A welding robot stands on a low steel platform, 1 m square. Two of these beams tie its side beams together and help to carry the deck.

- Side beams: 100 mm square tubes lying on the floor, parallel, centre lines 880 mm apart. The beam fills the gap between their inner faces.
- Deck: 30 mm steel plate, its underside 100 mm above the floor, joined to the beam along its length.
- The two cross beams lie 385 mm either side of the platform's centre.
- Load: robot and stand weigh 650 kg, and the robot can add a tilting moment of 1,500 N m. On an uneven floor a beam may bear only at its ends.
- Indoors, in a welding shop.
- 800 a year.

The gap is 880 − 100 = 780 mm, and the height has to be 100 mm to meet floor and deck. Square tube in S235 gives both with two saw cuts, and it welds readily to its neighbours.

For the wall I take the bad floor. One beam carries half the weight, 3,190 N, and its share of the tilting moment, 1,500 / 0.77 = 1,950 N, in the middle of a 780 mm span. That is 5,140 × 0.78 / 4 = 1,000 N m. A tube with a 10 mm wall has a section modulus of about 93,000 mm³, so the stress is about 11 MPa. Strength would allow less; the thick wall keeps the platform stiff and gives the fillet welds plenty of metal.

The ends are cut square and left as sawn, because they disappear against the side beams. There are no holes.

The model, in FreeCAD:

```python
"""Cross beam, drawn upright: its length runs along z, and the origin is at the beam's own middle. In the platform it lies flat."""

import FreeCAD as App
import Part
from FreeCAD import Vector


BEAM, BEAM_WALL, BEAM_CORNER = 100, 10, 12  # square tube
SIDE_BEAM_X = 440
CROSS_BEAM_LENGTH = 2 * SIDE_BEAM_X - BEAM


def square_bar(side, r):
    bar = Part.makeBox(side, side, CROSS_BEAM_LENGTH, Vector(-side / 2, -side / 2, -CROSS_BEAM_LENGTH / 2))
    return bar.makeFillet(r, [e for e in bar.Edges if e.BoundBox.ZLength > 1])


beam = square_bar(BEAM, BEAM_CORNER).cut(square_bar(BEAM - 2 * BEAM_WALL, BEAM_CORNER - BEAM_WALL))

result = beam
Part.show(result)
```
